Inside a camera housing, a side knob has to turn a camera dial whose axis is upright. This part is the upright spindle between them. Each housing has two, so 600 a year, and one design must serve both places.

Heights are below the knob shaft's axis. That shaft is horizontal and carries a 12-tooth pinion of module 0.6, 2.4 mm wide and centred 6 mm from the spindle's axis. The spindle hangs on a 4 mm shoulder screw under a foot that measures 6 x 5 mm and ends at 7.3 mm. The screw's shoulder reaches down to 25.35 mm, where its 7 mm head begins.

A 6 x 2 rubber ring on the spindle rolls on the dial's rim, 18.5 mm down at the rear dial and 23.5 mm down at the front one. It is pressed on with up to 11 N, and nothing hard may touch the dial. The place is dry and greased.

Two dials at two heights could mean two spindles. Two grooves on one spindle cost less, and the rubber ring goes in whichever is needed.

The spindle is turned in C360 brass, which runs on the steel screw without a bush, and the teeth are then milled. A pinion centred 6 mm out at module 0.6 calls for 20 crown teeth, so the spindle turns 0.6 times as fast as the knob.

The crown stands round a well 8.4 mm wide. The foot reaches down into it, and at 3.9 mm from the axis its corners stay clear. The hole is 4.05 mm, and the spindle is 17.9 mm long between foot and screw head, which leaves 0.15 mm of play.

The body is 8.4 mm across and the grooves go down to 6.5 mm. The ring therefore stands about 1 mm proud and keeps brass off the dial, while 1.2 mm of wall remains round the screw.

CAD program (FreeCAD, mm):

```python
"""Dial spindle. It takes the tyre in one or other of its grooves."""

from math import radians, tan

import FreeCAD as App
import Part
from FreeCAD import Vector

DIALS = {"rear dial": (1, -18.5), "front dial": (-1, -23.5)}
DIAL_MODULE = 0.6
DIAL_TEETH = 12
DIAL_CROWN = 20
YOKE_FOOT = -7.3
SPINDLE_R = 4.2
SPINDLE_END = -25.3
STUD_D = 4
TYRE_ROOT = 6.5
TYRE_CORD = 2
CROWN_FACE = 1.6
CROWN_ANGLE = 30
CROWN_PITCH = 2
CROWN_TIP = 2.4
CROWN_ROOT = 0.3


def turned(corners):
    """Revolves corners (radius, height) about the z axis."""
    points = [Vector(r, 0, z) for r, z in corners]
    profile = Part.Face(Part.makePolygon(points + points[:1]))
    return profile.revolve(Vector(0, 0, 0), Vector(0, 0, 1), 360)


def crown(count, module=1):
    """A ring of face teeth, with a gap on x."""
    inner, outer, root, tip = (module * size for size in ((count - CROWN_FACE) / 2, (count + CROWN_FACE) / 2, CROWN_ROOT, CROWN_TIP))
    wide = tip * tan(radians(CROWN_ANGLE))
    ring = turned([(inner, 0), (outer, 0), (outer, tip), (inner, tip)])
    start = module * (count / 2 - 2)
    points = [Vector(start, y, z) for y, z in ((0, root), (wide, root + tip), (-wide, root + tip))]
    gap = Part.Face(Part.makePolygon(points + points[:1])).extrude(Vector(4 * module, 0, 0))
    for i in range(count):
        ring = ring.cut(gap.rotated(Vector(0, 0, 0), Vector(0, 0, 1), 360 * i / count))
    return ring


face, rim, root = -DIAL_MODULE * (DIAL_TEETH / 2 + CROWN_PITCH), DIAL_MODULE * (DIAL_CROWN + CROWN_FACE) / 2, TYRE_ROOT / 2
half, hole, floor = TYRE_CORD / 2 - 0.05, STUD_D / 2 + 0.025, YOKE_FOOT - 0.1
grooves = [c for z in sorted(z for _, z in DIALS.values()) for c in ((SPINDLE_R, z - half), (root, z - half), (root, z + half), (SPINDLE_R, z + half))]
spindle = turned([(hole, SPINDLE_END), (SPINDLE_R, SPINDLE_END), *grooves, (SPINDLE_R, floor - 1.2), (rim, floor - 1.2), (rim, face), (SPINDLE_R, face), (SPINDLE_R, floor), (hole, floor)])

result = spindle.fuse(crown(DIAL_CROWN, DIAL_MODULE).translated(Vector(0, 0, face))).removeSplitter()
Part.show(result)
```
